Front half of the gear case at a robot's elbow; it carries the forearm's bearings. Measured forward from the split face, and from the forearm axis.

- The rear half is 180 across round the axis, with a sump 128 wide reaching 175 below it.
- Inside: a wheel 130 across, to 16 forward, with a 108 hub to 27; a pinion 66 across, 95.6 below, to 19.
- A steel bearing sleeve, 135.09 across, lies from 24 to 52.9. It must stay tight 60 K warmer.
- A steel plate must press on the bearings' front, at 53.0. Its M5 screws: radius 77 at 76, 104, 256 and 284°; and ±13, 130 below.
- Cable strap, left from the front, 65 out: M5 at 44 forward, 118 below, and 14, 160.
- Cables pass under the front, 138 below.
- Tilting moment 100 N m, doubled in acceleration. Grease-tight, with filler and drain. 600 a year.

This is a deep shell with a collar, bosses and ribs, so I cast it in A356 and machine the faces that matter. The sump's walls are 7 thick.

The sleeve fit decides the collar. Aluminium grows about 10 millionths per kelvin more than steel, which over 135 mm and 60 K is 0.08 mm. A 135.00 bore gives 0.09 of shrink, so the sleeve is still held when hot. Only 0.009 is left then, and a bore 0.01 larger would let it go: I finish the bore to 135 +0/-0.02, and the sleeve may not be under 135.09. The collar round it is 8 to 9 thick, and a 5 mm shoulder behind the sleeve sets its depth.

I mill the front face to 52.9. The plate then touches the bearings 0.1 before it touches the cover, and really clamps them. Six M6 screws close the split, two of them in the sump, and two 6 mm dowels keep the bearing bore over the rear half. Below 138 the front slopes back at 45° to let the cables by. Filler and drain take M10 x 1 plugs.

The model, in build123d:

```python
"""Gear cover.

x runs forward and z up from the elbow's own axis (axis 3): the split face is at x = 163, and the forearm axis (axis 4) at y = 0, z = 200.
"""

import functools
import math
from dataclasses import dataclass
from build123d import *

ELBOW_RISE = 200  # axis 4 above axis 3
DRAFT = 1.2
STOCK = 2.5
NIP = 0.1  # a clamped ring stands this much proud
PITCH = {2.5: 0.45, 3: 0.5, 4: 0.7, 5: 0.8, 6: 1, 8: 1.25, 10: 1.5, 12: 1.75, 16: 2}
CLEAR = {2.5: 2.9, 3: 3.4, 4: 4.5, 5: 5.5, 6: 6.6, 8: 9, 16: 18}
SPOT_FACE = {2.5: 5, 3: 6, 4: 7.5, 5: 10, 6: 11, 8: 14.5, 16: 32}
CUT = Mode.SUBTRACT


def polar(r, angles, centre=(0, 0)):
    return tuple((centre[0] + r * math.cos(math.radians(a)), centre[1] + r * math.sin(math.radians(a))) for a in angles)


def point(axis, spot, s):
    """A spot across an axis is (y, z) for X, (x, z) for Y and (x, y) for Z; s lies along it."""
    u, v = spot
    return {"X": (s, u, v), "Y": (u, s, v), "Z": (u, v, s)}[axis]


def plane(axis, s):
    return {"X": Plane.YZ.offset(s), "Y": Plane.XZ.offset(-s), "Z": Plane.XY.offset(s)}[axis]


def facing(axis, spot, s, way):
    """The place of a part whose own z points along the axis (way 1) or against it (way -1)."""
    return Location(Plane(point(axis, spot, s), x_dir=point(axis, (1, 0), 0), z_dir=point(axis, (0, 0), way)))


@dataclass(frozen=True, eq=False)
class Bolts:
    """A pattern of screws: their heads bear on `seat`, and their threads begin at `face`."""

    axis: str
    spots: tuple
    size: float
    length: int
    seat: float
    face: float
    norm: str = "ISO4762"
    points: int = 1  # the way of a screw that clamps nothing

    @property
    def way(self):
        return math.copysign(1, self.face - self.seat or self.points)

    @property
    def floor(self):
        return self.seat + self.way * (self.length + 3.5 * PITCH[self.size])

    def clearance(self):
        return rods(self.axis, self.spots, CLEAR[self.size], self.seat - self.way * 4, self.face + self.way * 0.01)

    def spot_faces(self, depth):
        return rods(self.axis, self.spots, SPOT_FACE[self.size], self.seat - self.way * depth, self.seat)

    def tapped(self, floor=None):
        return rods(self.axis, self.spots, self.size, self.face, self.floor if floor is None else floor)

    def threads(self, floor=None):
        return [thread(self.size, point(self.axis, s, self.face), point(self.axis, s, self.floor if floor is None else floor)) for s in self.spots]

    def places(self):
        return [facing(self.axis, s, self.seat, -self.way) for s in self.spots]


def thread(d, start, end, male=False, pitch=None):
    return {"male": male, "d": d, "pitch": pitch or PITCH[d], "from": list(start), "to": list(end)}


STRAP_T = 2
STRAP_HOLES = 26
PLUG_D = 10
AXIS_4 = (0, ELBOW_RISE)
SPLIT = 163
CASE_FRONT = 216
PLATE_FRONT = 222
CASE_D, CASE_LEDGE, SUMP_HALF, SUMP_BOTTOM = 180, 178, 64, 25
COVER_SEAT, COVER_D = 178, 154
SPLIT_BOLTS = Bolts("X", polar(82.5, (0, 58, 122, 180), AXIS_4), 6, 30, COVER_SEAT, SPLIT)
SUMP_BOLTS = Bolts("X", ((-36, 42), (36, 42)), 6, 35, SPLIT + 23, SPLIT)
COVER_FACE, CHIN = CASE_FRONT - NIP, 62  # below CHIN the cover slopes back, and the harness passes there
SPLIT_DOWELS, COVER_DOWEL_D = polar(82.5, (25, 155), AXIS_4), 6.05
PLATE_BOLTS = Bolts("X", (*polar(77, (76, 104, 256, 284), AXIS_4), (-13, 70), (13, 70)), 5, 16, PLATE_FRONT, COVER_FACE)
ELBOW_CLAMP, ELBOW_CLAMP_TILT, ELBOW_CLAMP_SEAT = (192, 61), 55, -SUMP_HALF - 1
ELBOW_STRAP_BOLTS = Bolts("Y", polar(STRAP_HOLES, (ELBOW_CLAMP_TILT, ELBOW_CLAMP_TILT + 180), ELBOW_CLAMP), 5, 12, ELBOW_CLAMP_SEAT - STRAP_T, ELBOW_CLAMP_SEAT)
OIL_4 = (42, 76)
FILLER_4, FILLER_4_TOP = (186, 0), ELBOW_RISE + 90
FRONT_BEARING = (100, 125, 13, CASE_FRONT - 13)  # bore, outside, width, x
REAR_BEARING = (*FRONT_BEARING[:3], FRONT_BEARING[3] - FRONT_BEARING[2])  # the two stand back to back, and are preloaded when their inner rings are clamped
SLEEVE_D = 135
SLEEVE_REAR = REAR_BEARING[3] - 3
SLEEVE_WALL, SLEEVE_WALL_BORE = SLEEVE_REAR - 5, 126  # the shoulder behind it


def outline(points):
    """A closed outline through (u, v), or (u, v, radius) where a corner is rounded."""
    ends = []
    for before, here, after in zip([points[-1], *points], points, [*points[1:], points[0]]):
        p = Vector(*here[:2])
        a, b = (Vector(*before[:2]) - p).normalized(), (Vector(*after[:2]) - p).normalized()
        r, half = here[2] if len(here) > 2 else 0, math.radians(a.get_angle(b)) / 2
        ends.append((p + a * r / math.tan(half), p + (a + b).normalized() * (r / math.sin(half) - r), p + b * r / math.tan(half)) if r else (p,))
    edges = []
    for here, after in zip(ends, ends[1:] + ends[:1]):
        edges += [Edge.make_three_point_arc(*here)] if len(here) > 1 else []
        edges.append(Edge.make_line(here[-1], after[0]))
    return Face(Wire(edges))


def rect(u0, u1, v0, v1, r=0):
    return ((u0, v0, r), (u1, v0, r), (u1, v1, r), (u0, v1, r))


def both_sides(half, flip=0):
    """An outline from one half of it, mirrored in u (flip 0) or in v (flip 1)."""
    return (*half, *(tuple(-c if k == flip else c for k, c in enumerate(p)) for p in half[::-1]))


def prism(axis, points, start, end, draft=0, edge=0):
    """An outline extruded along an axis; it narrows by the draft toward its end, whose edge may be rounded."""
    way = Vector(point(axis, (0, 0), math.copysign(1, end - start)))
    face = plane(axis, start) * outline(points)
    with BuildPart() as made:
        extrude(face if face.normal_at().dot(way) > 0 else -face, amount=abs(end - start), taper=draft)
        if edge:
            fillet(made.faces().sort_by(Axis((0, 0, 0), way))[-1].edges(), edge)
    return made.part


def turned(axis, profile, spot=(0, 0), arc=360):
    """A closed profile of (diameter, place along the axis[, corner radius]), revolved."""
    along = point(axis, (0, 0), 1)
    across = Vector(point(axis, (1, 0), 0))
    section = Plane(point(axis, spot, 0), x_dir=across, z_dir=across.cross(Vector(along))) * outline([(d / 2, *rest) for d, *rest in profile])
    with BuildPart() as made:
        revolve(section, Axis(point(axis, spot, 0), along), arc)
    return made.part


def rod(axis, spot, d, start, end, draft=0, edge=0):
    tip = d - 2 * abs(end - start) * math.tan(math.radians(draft))
    return turned(axis, ((0, start), (d, start), (tip, end, edge), (0, end)), spot)


def rods(axis, spots, d, start, end, draft=0, edge=0):
    return [rod(axis, s, d, start, end, draft, edge) for s in spots]


def mouth(axis, spot, d, face, way, c=0.5):
    """The lead-in of a bore that goes in from a face."""
    return turned(axis, ((0, face - way * 0.5), (d + 2 * c + 1, face - way * 0.5), (d - 1, face + way * (c + 0.5)), (0, face + way * (c + 0.5))), spot)


def above(axis, s, way=1):
    """All that a facing cut at s takes away."""
    return prism(axis, rect(-1000, 1000, -1000, 1000), s, s + way * 30)


def lofted(axis, sections):
    """A ruled loft through (place along the axis, outline)."""
    with BuildPart() as made:
        loft([plane(axis, s) * outline(points) for s, points in sections], ruled=True)
    return made.part


def sump(inset=0):
    """The lower part of the gear case, seen along axis 4."""
    return both_sides(((SUMP_HALF - inset, SUMP_BOTTOM + inset, 34 - inset), (SUMP_HALF - inset, ELBOW_RISE)))


def chin(inset=0):
    return prism("Y", ((CASE_FRONT + 10, CHIN + inset + 10), (CASE_FRONT - 60, CHIN + inset - 60), (CASE_FRONT + 10, CHIN + inset - 60)), -80, 80)


@functools.cache
def gear_cover_skin():
    back, front = SPLIT - STOCK, CASE_FRONT + STOCK
    with BuildPart() as skin:
        add(prism("X", sump(), back, front, DRAFT, 4))
        add(turned("X", ((0, back), (COVER_D, back), (COVER_D - 3, front), (0, front)), AXIS_4))
        add(turned("X", ((0, back), (CASE_D, back), (CASE_D - 1, COVER_SEAT + 1.5, 3), (0, COVER_SEAT + 1.5)), AXIS_4) & prism("X", rect(-100, 100, CASE_LEDGE, 300), back, front, DRAFT))
        for angle, half in ((17, 10), (163, 10), (90, 13)):  # ribs
            rib = lofted("X", ((back + 1, rect(60, 89, -half - 1, half + 1, 2)), (COVER_SEAT + 14, rect(60, 87.5, -half, half, 2)), (front - 3, rect(60, 77, -half + 1, half - 1, 2))))
            add(Pos(0, 0, ELBOW_RISE) * Rot(angle, 0, 0) * rib)
        add(rods("X", PLATE_BOLTS.spots[:4], 19, back, front, 2))
        add(prism("X", rect(ELBOW_CLAMP_SEAT - STOCK, -40, 28, 93, 5), back, front - 1, DRAFT))  # pad for the cable strap
        add(prism("X", rect(-10, 10, FILLER_4_TOP - 12, FILLER_4_TOP + 1, 3), back, FILLER_4[0] + 12, DRAFT))  # boss of the filler
        add(chin(), mode=CUT)
    return skin.part


@functools.cache
def gear_cover_rooms():
    """Room for the wheel, the pinion and the grease."""
    with BuildPart() as rooms:
        add(prism("X", sump(7), SPLIT - 10, CASE_FRONT - 7, DRAFT, 4))
        add(prism("X", rect(-70, -44, 20, 93, 5), SPLIT - 12, CASE_FRONT), mode=CUT)
        add([rod("X", AXIS_4, COVER_D, SLEEVE_WALL, CASE_FRONT), *rods("X", PLATE_BOLTS.spots[2:4], 19, CASE_FRONT, PLATE_BOLTS.floor - 4, 4), chin(10)], mode=CUT)
        add(rods("X", SUMP_BOLTS.spots, 20, SPLIT - 12, CASE_FRONT) + rods("X", PLATE_BOLTS.spots[4:], 15, CASE_FRONT, PLATE_BOLTS.floor - 4, 4), mode=CUT)
        steps = ((SLEEVE_WALL_BORE - 5, SLEEVE_WALL), (SLEEVE_WALL_BORE - 5, SLEEVE_REAR + STOCK), (SLEEVE_D - 5, SLEEVE_REAR + STOCK), (SLEEVE_D - 5, CASE_FRONT + 10))
        add(turned("X", ((0, SPLIT - 10), (139, SPLIT - 10), (138, SLEEVE_WALL, 3), *steps, (0, CASE_FRONT + 10)), AXIS_4))
        add(prism("X", rect(-6, 6, ELBOW_RISE + 60, ELBOW_RISE + 75, 3), SPLIT - 10, FILLER_4[0]))  # the way from the filler
    return rooms.part


FILLER_4_FLOOR = ELBOW_RISE + 73

with BuildPart() as cover:
    add(gear_cover_skin())
    add(gear_cover_rooms(), mode=CUT)
    add([above("X", SPLIT, -1), above("X", COVER_FACE), prism("Y", rect(150, 230, 20, 100), ELBOW_CLAMP_SEAT, ELBOW_CLAMP_SEAT - 5)], mode=CUT)
    add([rod("X", AXIS_4, SLEEVE_D, SLEEVE_REAR, CASE_FRONT), rod("X", AXIS_4, SLEEVE_WALL_BORE, SPLIT, SLEEVE_REAR), mouth("X", AXIS_4, SLEEVE_D, COVER_FACE, -1)], mode=CUT)
    add(SPLIT_BOLTS.clearance() + SPLIT_BOLTS.spot_faces(40) + SUMP_BOLTS.clearance() + SUMP_BOLTS.spot_faces(30) + PLATE_BOLTS.tapped() + ELBOW_STRAP_BOLTS.tapped(), mode=CUT)
    add(rods("X", SPLIT_DOWELS, COVER_DOWEL_D, SPLIT, SPLIT + 9) + [rod("X", OIL_4, PLUG_D, CASE_FRONT - 10, CASE_FRONT), rod("Z", FILLER_4, PLUG_D, FILLER_4_FLOOR, FILLER_4_TOP + 2)], mode=CUT)

result = cover.part
```
